Please design the body of a small optical encoder that sits on the back of a motor. Heights are from its mounting plane, radii from the shaft's axis.

- Below: a thin sprung plate, fixed by two M2.5 screws on a 35 mm circle at 90 and 270 degrees. It must be free to flex everywhere else.
- Two 12 x 21 x 5 ball bearings, bonded in, with a 0.2 shim between them; the lower one starts 2.5 up.
- A glass disc 38 mm across turns between 14.8 and 15.8.
- A light source at radius 16.5, 180 degrees, on a 3 mm peg. It is 9.8 tall and must end 1 mm under the disc.
- A 50 mm round board lies at 17.5. Board and cover take six M2 screws on a 44.6 circle, from 30 degrees, every 60.

Dust must stay off the disc. It runs at up to 100 °C, 30,000 a year.

Bearings, light source and board must keep their places when hot, so the base is metal: an A380 die casting, machined from both sides.

Only two round feet touch the sprung plate. The rest of the underside stands 1.5 mm higher, so the plate can flex.

A central hub takes both bearings. Its seat is 21.02 mm, which leaves a thin gap for the bond, and an 18.5 mm hole below gives the outer ring a ledge. The hub ends at 12.7, level with the upper bearing.

The floor's top is at 4 mm, which puts the light source's top at 13.8, 1 mm under the disc.

A wall 50 mm across runs up to the board at 17.5 and closes the disc's room against dust. Six posts along it carry M2 threads 5 deep, three for the board and three for the cover. They stand about 1 mm outside the disc's edge.

The part in CadQuery (millimetres):

```python
"""Encoder base."""

from math import cos, hypot, radians, sin, tan
import cadquery as cq

draft, core_draft, pin_draft = 1, 2, 3
stock = 0.5
lead_in = 0.5
root_r = 0.6
pitch = {2: 0.4, 2.5: 0.45, 3: 0.5, 4: 0.7, 6: 1}  # ISO metric coarse
base_d, base_h, base_wall = 50, 17.5, 2.2
base_foot, base_foot_pcd, base_foot_d, base_floor = 1.5, 35, 6.5, 4
small_bearing, small_bearing_h, base_hub_d, base_stop = (12, 21, 5), 2.5, 26, 18.5  # 6801
shim_t = 0.2
post_pcd, post_d, post_angle, glue_gap = 44.6, 5, 30, 0.02
track_r = 16.5
emitter_peg = 3


def polar(r, angle):
    return r * cos(radians(angle)), r * sin(radians(angle))


def circle_of(pcd, count, first=0):
    return [polar(pcd / 2, first + k * 360 / count) for k in range(count)]


def lean(height, angle=draft):
    return height * tan(radians(angle))


def ring(points):
    """A section (radius, height) revolved about Z."""
    return cq.Workplane("XZ").polyline(points).close().revolve(360, (0, 0, 0), (0, 1, 0))


def drill_point(d):
    return d / 2 / tan(radians(70))


def blind_hole(d, depth, core, floor):
    """From z = 0 down: d across to depth, the drilled core to floor, then the drill's point."""
    return ring([(0, 0), (d / 2, 0), (d / 2, -depth), (core / 2, -depth), (core / 2, -floor), (0, -floor - drill_point(core))])


def tapped_hole(d, depth):
    return blind_hole(d, depth, d - pitch[d], depth + 3 * pitch[d])


def cone_pin(d, depth, angle=pin_draft):
    """A solid cone for a foot, d across at z = 0, that tapers downward."""
    return cq.Solid.makeCone(d / 2 - lean(depth, angle), d / 2, depth, cq.Vector(0, 0, -depth))


def at_points(shape, points, z=0):
    """Copies of a shape at the points, at height z."""
    return cq.Workplane("XY", origin=(0, 0, z)).pushPoints(points).eachpoint(lambda loc: shape.moved(loc), True)


foot_holes = circle_of(base_foot_pcd, 2, 90)
post_holes = circle_of(post_pcd, 6, post_angle)
base_hub_h = small_bearing_h + 2 * small_bearing[2] + shim_t
foot_tapped, post_tapped = 5.5, 5


def encoder_base_casting():
    """A380 die casting, parted at the floor's underside: bearing hub, dust wall, three posts for the board's screws and three for the cover's."""
    top, r, seat_r = base_h + stock, base_d / 2, small_bearing[1] / 2 - 0.3
    roots = [(r - base_wall - 0.6, base_floor), (base_hub_d / 2 + 0.4, base_floor)]
    casting = (
        ring([(base_stop / 2 - 0.1, base_foot), (r, base_foot), (r - lean(top), top), (r - base_wall, top), *roots, (base_hub_d / 2, base_hub_h), (seat_r, base_hub_h),
              (seat_r - 0.4, small_bearing_h + 0.3), (base_stop / 2, small_bearing_h + 0.3)])
        .edges("%CIRCLE")
        .filter(lambda e: abs(e.Center().z - base_floor) < 1e-3)
        .fillet(1)
    )

    post_h, post_r = top - base_floor + 0.5, post_d / 2 - 0.4
    post = cq.Solid.makeCone(post_r + lean(post_h, core_draft), post_r, post_h)
    posts = (
        cq.Workplane("XY", origin=(0, 0, top - post_h))
        .polarArray(post_pcd / 2, post_angle, 360, 6)
        .eachpoint(lambda loc: post.moved(loc), True)
    )

    def at_post_root(edge):
        c = edge.Center()
        return c.z < top - 0.1 and any(hypot(c.x - x, c.y - y) < post_d / 2 + 0.5 for x, y in post_holes)

    casting = casting.union(posts).edges().filter(at_post_root).fillet(root_r)

    foot = cone_pin(base_foot_d + 0.4, base_foot + stock, 5)
    boss = cq.Solid.makeCone(base_foot_d / 2, base_foot_d / 2 - 0.4, 8)
    return casting.union(at_points(foot, foot_holes, base_foot)).union(at_points(boss, foot_holes, base_foot))


seat_r = (small_bearing[1] + glue_gap) / 2
seat = ring([(0, small_bearing_h), (seat_r, small_bearing_h), (seat_r, base_hub_h - lead_in), (seat_r + lead_in, base_hub_h), (0, base_hub_h)])
post_thread = tapped_hole(2, post_tapped).val()
foot_thread = tapped_hole(2.5, foot_tapped).rotate((0, 0, 0), (1, 0, 0), 180).val()
peg_hole = cq.Workplane("XY").center(-track_r, 0).circle((emitter_peg + 0.1) / 2).extrude(base_floor)

base = (
    encoder_base_casting()
    .intersect(cq.Workplane("XY").box(2 * base_d, 2 * base_d, base_h, centered=(True, True, False)))
    .cut(seat)
    .cut(at_points(post_thread, post_holes, base_h))
    .cut(at_points(foot_thread, foot_holes))
    .cut(peg_hole)
)

result = base
```
